- Lid of the gearbox that turns the brush roller of a robot vacuum cleaner. It also holds the outer ends of the gear shafts.
- Datum: roller axis at x 0, case rim at z 0, z outward.
- Case outline: circles of radius 10.7, 13.7 and 14.5 at x 0, 31.2 and 45.6, joined by tangents.
- Screw bosses (2.2 mm) at (9, ±13.6) and (56.6, 0). Guide holes, 2.1 mm, at (54.6, 7.5) and (2.5, 12.2).
- Output gear: 3.6 mm plastic journal, ending at z 2.2, 1,250 rpm.
- Fixed 2 mm steel pins at x 17.4 and 31.2, ending at z 2.4. The first carries an idler between two gears on the same line: up to 22 N here, along y.
- A wheel housing stands at z 6.4.
- Hair and dust outside, grease inside.
- Yearly need: 300,000.

Shaft distances decide how the gears run, so the lid is moulded in PA6 with 30% glass, which keeps its shape under load and warmth.

The plate is 1.6 mm thick. Short bosses on its outside deepen the three shaft seats while the rest stays thin. All three seats are blind, so hair stays out and grease in. The tallest boss ends at z 3.8, well short of the wheel housing.

Two pins in two round holes would bind with any moulding scatter. The pin at x 31.2 therefore has a round seat of 2.03 mm, and the idler's has a slot with 0.25 mm to either side along x. The idler's mates push it the same way along y, where the slot is tight, and against each other along x. On 2 mm of seat, 22 N would be 5.5 MPa over the pin's full width. But the slot's flank is flat, so the pin bears on a narrow line: about 150 MPa at its middle, with a modulus of 6 GPa. The nylon beds in there by less than 0.01 mm, which the gears can take.

The journal runs in a 3.7 mm hole. Two loose dowels, 1.6 mm thick and 5 long, lead the lid on before the pins enter.

The part in CadQuery (millimetres):

```python
"""Case cover. The case's rim, z 0 in the brief, lies at z 9.6 here."""

import math
import cadquery as cq

DRAFT = 0.55
THIN = 1.6
SMALL_CLEAR = 2.4
SMALL_BOSS = 4.8
MODULE = 0.6
PINION = 12
PIN_SEAT = 2.03
SLOT_PLAY = 0.25
DOWEL = (1.6, 5)
CASE_RIM = 9.6
OUTPUT_TEETH, IDLER_TEETH, SMALL_TEETH, LARGE_TEETH = 26, 32, 14, 36
IDLER_AT = MODULE * (OUTPUT_TEETH + IDLER_TEETH) / 2
CLUSTER_AT = IDLER_AT + MODULE * (IDLER_TEETH + SMALL_TEETH) / 2
MOTOR_AT = CLUSTER_AT + MODULE * (LARGE_TEETH + PINION) / 2
CASE_SCREWS = [(9, 13.6), (9, -13.6), (MOTOR_AT + 11, 0)]
CASE_DOWELS = [(MOTOR_AT + 9, 7.5), (2.5, 12.2)]


def polar(radius, angle, about=(0, 0)):
    return about[0] + radius * math.cos(math.radians(angle)), about[1] + radius * math.sin(math.radians(angle))


def lean(height, draft=DRAFT):
    """How far a drafted wall moves over this height."""
    return height * math.tan(math.radians(draft))


def plane_at(z, x=0):
    return cq.Workplane("XY", origin=(x, 0, z))


def hull(plane, *circles):
    """The band round circles (x, y, radius), given anticlockwise."""
    normals = [math.degrees(math.atan2(b[1] - a[1], b[0] - a[0]) - math.acos((a[2] - b[2]) / math.dist(a[:2], b[:2])))
               for a, b in zip(circles, circles[1:] + circles[:1])]
    for k, circle in enumerate(circles):
        start, sweep = normals[k - 1], (normals[k] - normals[k - 1]) % 360
        first, middle, last = (polar(circle[2], start + sweep * f, circle) for f in (0, 0.5, 1))
        plane = plane.lineTo(*first) if k else plane.moveTo(*first)
        plane = plane.threePointArc(middle, last)
    return plane.close()


def turned(*profile):
    """Revolves corners (radius, z) about Z."""
    return cq.Workplane("XZ").polyline(profile).close().revolve(360, (0, 0, 0), (0, 1, 0))


def seat(d, mouth, floor, lead=0.4):
    """A plain hole with a lead-in."""
    return turned((0, mouth), (d / 2 + lead, mouth), (d / 2, mouth + lead), (d / 2, floor), (0, floor))


def slotted_seat(d, mouth, floor, lead=0.4):
    """A seat with room along X, which takes up the scatter of two pins' distance."""
    wide = d + 2 * lead
    hole = plane_at(mouth).slot2D(d + 2 * SLOT_PLAY, d).extrude(floor - mouth)
    return hole.union(plane_at(mouth).slot2D(wide + 2 * SLOT_PLAY, wide).extrude(lead, taper=45))


def peg(d, root, tip, lead=0.4, draft=DRAFT):
    """A post with a lead-in."""
    r = d / 2 - lean(root - tip, draft)
    return turned((0, root), (d / 2, root), (r, tip + lead), (r - lead, tip), (0, tip))


def case_outline(plane, inset=0):
    output, cluster, motor = (0, 0, 10.7 - inset), (CLUSTER_AT, 0, 13.7 - inset), (MOTOR_AT, 0, 14.5 - inset)
    return hull(plane, output, cluster, motor, cluster)


top = CASE_RIM + THIN
cover = (
    case_outline(plane_at(CASE_RIM), lean(CASE_RIM)).extrude(THIN)
    .union(plane_at(CASE_RIM).pushPoints(CASE_SCREWS).circle(SMALL_BOSS / 2).extrude(THIN))
    .union(plane_at(CASE_RIM).pushPoints(CASE_DOWELS[1:]).circle(2.1).extrude(THIN))
    .union(plane_at(top).circle(7 / 2).extrude(2.2, taper=1))
    .cut(seat(3.7, CASE_RIM, top + 1, 0.3))
)

for x, pin_seat in ((IDLER_AT, slotted_seat), (CLUSTER_AT, seat)):  # along the slot the idler's two mates push against each other
    cover = cover.union(plane_at(top, x).circle(4.4 / 2).extrude(2, taper=1))
    cover = cover.cut(pin_seat(PIN_SEAT, CASE_RIM, top + 1).translate((x, 0, 0)))

# They enter loosely, and lead the cover onto the gears' pins, which locate it
for x, y in CASE_DOWELS:
    cover = cover.union(peg(DOWEL[0], CASE_RIM, CASE_RIM - DOWEL[1]).translate((x, y, 0)))

cover = cover.cut(plane_at(CASE_RIM - 1).pushPoints(CASE_SCREWS).circle(SMALL_CLEAR / 2).extrude(THIN + 2))

result = cover
```
